An angle encoder is driven by a small gear on the far side of a plate. This part joins encoder and plate and keeps them in line.

- Datum: the encoder's axis, at the plate's face.
- Plate: 15 mm thick, with a 24 mm bore on the axis and three 4.5 mm holes on a 38 mm circle.
- Encoder: its mounting face must stand 10 mm off the plate, so that the gear on its shaft meets its partner. It has a 24 mm pilot, 4 mm long, and three M4 threads on a 38 mm circle.
- Shaft: 17 mm, turning, through the middle.
- M4 × 30 screws come from the plate's far side.
- A sheet wall runs past, 27.6 mm from the axis on one side. One of the plate's three holes lies straight toward it.
- Outdoors, on a shaking vehicle; 80 a year.

Gears need the encoder centred, so the part locates on pilots and leaves the screws only to clamp. On the plate's side a 23.94 mm spigot, 4 mm long, enters the bore. On the other side a 24 mm recess, 5 mm deep, takes the encoder's pilot with 1 mm left at the bottom, so the flat faces meet first. Both are turned about one axis.

The disc between is 10 mm thick, as the gear's position asks, and 66 mm across. An 18 mm bore clears the turning shaft by half a millimetre. Three 4.5 mm holes let the long screws pass through to the encoder.

A full disc would hit the sheet wall, so one side is milled flat at 26.5 mm from the axis, about 1 mm clear. 6061 is light, cuts easily and matches the aluminium round it.

The model, in build123d:

```python
"""Encoder flange."""

import math
from build123d import *

CLEAR = {3: 3.4, 4: 4.5, 5: 5.5, 6: 6.6, 8: 9, 10: 11, 12: 13.5, 16: 17.5, 20: 22}
LEAD_IN = 1
SLIP = 0.06
SHAFT_D = 17
ENCODER_PILOT = 24
ENCODER_PCD = 38
ADAPTER_D, ADAPTER_T, ADAPTER_FLAT = 66, 10, 26.5


def sin(a):
    return math.sin(math.radians(a))


def cos(a):
    return math.cos(math.radians(a))


def tan(a):
    return math.tan(math.radians(a))


def polar(r, a, centre=(0, 0)):
    return centre[0] + r * cos(a), centre[1] + r * sin(a)


def ring(d, count, start=0, centre=(0, 0)):
    """Points evenly spaced on a pitch circle."""
    return [polar(d / 2, start + 360 * k / count, centre) for k in range(count)]


class Outline(BaseSketchObject):
    """A polygon of corners (x, y), or (x, y, radius) where they are rounded."""

    def __init__(self, *corners, mode=Mode.ADD):
        points, turns = [Vector(c[0], c[1]) for c in corners], []
        for k, (corner, p) in enumerate(zip(corners, points)):
            if len(corner) < 3:
                turns.append([p])
                continue
            a, b = (points[k - 1] - p).normalized(), (points[(k + 1) % len(points)] - p).normalized()
            half, r = a.get_angle(b) / 2, corner[2]
            turns.append([p + a * (r / tan(half)), p + (a + b).normalized() * (r / sin(half) - r), p + b * (r / tan(half))])
        edges = []
        for before, turn in zip([turns[-1], *turns], turns):
            if (turn[0] - before[-1]).length > 1e-6:
                edges.append(Edge.make_line(before[-1], turn[0]))
            if len(turn) > 1:
                edges.append(Edge.make_three_point_arc(*turn))
        face = Face(Wire(edges))
        super().__init__(face if face.normal_at().Z > 0 else -face, mode=mode)


class Section(Outline):
    """Half the section of a round piece: corners (diameter, z), or (diameter, z, chamfer)."""

    def __init__(self, *corners, mode=Mode.ADD):
        points, cut = [Vector(c[0] / 2, c[1]) for c in corners], []
        for k, (corner, p) in enumerate(zip(corners, points)):
            cut += [p + (q - p).normalized() * corner[2] for q in (points[k - 1], points[(k + 1) % len(points)])] if len(corner) > 2 else [p]
        super().__init__(*((p.X, p.Y) for p in cut), mode=mode)


def spots(face, points):
    """Places on a face, given as a plane or a location."""
    face = face.location if isinstance(face, Plane) else face
    return [face * Pos(*p) for p in points]


def holes(face, points, d, depth):
    """Plain holes into a face of the piece that is being built."""
    add([place * Solid.make_cylinder(d / 2, depth, Plane.XY.offset(-depth)) for place in spots(face, points)], mode=Mode.SUBTRACT)


def turned(*corners):
    with BuildPart() as part:
        with BuildSketch(Plane.XZ):
            Section(*corners)
        revolve()
    return part.part


def adapter_blank():
    spigot_d, bore = ENCODER_PILOT - SLIP, SHAFT_D + 1
    return turned((bore, -4), (spigot_d, -4, 0.5), (spigot_d, 0), (ADAPTER_D, 0), (ADAPTER_D, ADAPTER_T, LEAD_IN), (ENCODER_PILOT, ADAPTER_T, 0.5), (ENCODER_PILOT, ADAPTER_T / 2), (bore, ADAPTER_T / 2))


with BuildPart() as flange:
    add(adapter_blank())
    split(bisect_by=Plane.YZ.offset(ADAPTER_FLAT), keep=Keep.BOTTOM)
    holes(Plane.XY.offset(ADAPTER_T), ring(ENCODER_PCD, 3), CLEAR[4], ADAPTER_T)

result = flange.part
```
